This is the floor and the two low end walls of a robot's locker cabinet, 640 mm long and 98 mm high, closed at front and back by covers that begin 202 mm from the middle and have lower corners of 22 mm radius. From the middle of its underside, four M8 bolts at (±108, ±140) clamp it to two bearers; it carries a circuit board on a 130 x 66 mm hole pattern round (0, 70) and a loudspeaker of 30 x 100 mm, facing down, at (-180, 0), and passes two leads, 7 and 3 mm thick, through a 20 mm grommet hole at the middle. Through the nose end wall pass two 25 mm tubes at y = 98 and 188, 36 mm up, and three M6 screws at (143, 34), (143, 59) and (74, 59), whose load a stay behind the wall takes; 200 are needed a year.

Floor and end walls are one strip of 2 mm 5052 sheet, cut by laser, with both corners rolled to the covers' 22 mm radius. That avoids seams where people see the cabinet. It is 403.7 mm wide, which leaves 0.15 mm at each cover.

The floor is clamped directly on the bearers, so thin sheet is enough. The end wall should carry no knock from the tubes. Its screw holes are therefore 8 mm for M6, and the tube holes are 28 mm, 1.5 mm clear all round. The outer tube's hole would reach 202 mm and break through the sheet's edge, so it is opened into a slot that runs out there.

Nine slots, each 20 x 4 mm, let the loudspeaker be heard. Small holes of 4.2 mm take pressed-in standoffs for the board. The outside is powder coated.

CAD program (CadQuery, mm):

```python
"""Plinth. x and y are measured from its middle, with the nose end at -x; z is measured from the ground, and the underside lies at z = 402."""

import cadquery as cq

CLEAR = {3: 3.4, 4: 4.5, 5: 5.5, 6: 6.6, 8: 9}  # ISO 273 clearance holes
BOND = 0.15
COVER_Z1 = 337
DECK_T = 5
DECK_Z = COVER_Z1 + DECK_T
POST_Y = 140
STANDOFF_D = 4.2
BOARD_MARGIN = 5
CAB_L = 640
CAB_W = 434
FOOT_R = 22
BEARER_U = 108
BEARER_S = 60
CAB_Z0 = DECK_Z + BEARER_S
CAB_SEAM_Z, SKIN_T, SKIN_Y = 500, 2, 202
LOCK_BOARD, LOCK_BOARD_AT = (140, 76), (0, 70)
CAB_WAY_D = 20
SPEAKER = (30, 100, 28)
SPEAKER_AT = (-180, 0)
OUTER_Y = 188
INNER_Y = 98
HOOP_Z = 438
MOUNT_SCREWS = [(143, 436), (143, 461), (74, 461)]
HOOP_HOLE = 28

u = CAB_L / 2
bend_z = CAB_Z0 + FOOT_R
plinth = (
    cq.Workplane("XZ")
    .moveTo(-u, CAB_SEAM_Z)
    .lineTo(-u, bend_z)
    .radiusArc((-u + FOOT_R, CAB_Z0), -FOOT_R)
    .lineTo(u - FOOT_R, CAB_Z0)
    .radiusArc((u, bend_z), -FOOT_R)
    .lineTo(u, CAB_SEAM_Z)
    .lineTo(u - SKIN_T, CAB_SEAM_Z)
    .lineTo(u - SKIN_T, bend_z)
    .radiusArc((u - FOOT_R, CAB_Z0 + SKIN_T), FOOT_R - SKIN_T)
    .lineTo(-u + FOOT_R, CAB_Z0 + SKIN_T)
    .radiusArc((-u + SKIN_T, bend_z), FOOT_R - SKIN_T)
    .lineTo(-u + SKIN_T, CAB_SEAM_Z)
    .close()
    .extrude(SKIN_Y - BOND, both=True)
)

floor = cq.Workplane("XY", origin=(0, 0, CAB_Z0))
board_span = [s - 2 * BOARD_MARGIN for s in LOCK_BOARD]
plinth = (
    plinth
    .cut(floor.rarray(2 * BEARER_U, 2 * POST_Y, 2, 2).circle(CLEAR[8] / 2).extrude(SKIN_T))
    .cut(floor.circle(CAB_WAY_D / 2).extrude(SKIN_T))
    .cut(floor.center(*LOCK_BOARD_AT).rarray(*board_span, 2, 2).circle(STANDOFF_D / 2).extrude(SKIN_T))
)

nose = cq.Workplane("YZ", origin=(-u, 0, 0))
plinth = plinth.cut(nose.pushPoints(MOUNT_SCREWS).circle(8 / 2).extrude(SKIN_T))

# for the two tubes; the outer hole is open to the edge
plinth = plinth.cut(nose.pushPoints([(INNER_Y, HOOP_Z)]).circle(HOOP_HOLE / 2).extrude(SKIN_T)).cut(
    nose.pushPoints([((OUTER_Y + CAB_W / 2) / 2, HOOP_Z)])
    .slot2D(CAB_W / 2 - OUTER_Y + HOOP_HOLE, HOOP_HOLE)
    .extrude(SKIN_T)
)

# for the speaker
plinth = plinth.cut(
    floor.center(*SPEAKER_AT).rarray(1, 8, 1, 9).slot2D(SPEAKER[0] - 10, 4).extrude(SKIN_T)
)

result = plinth
```
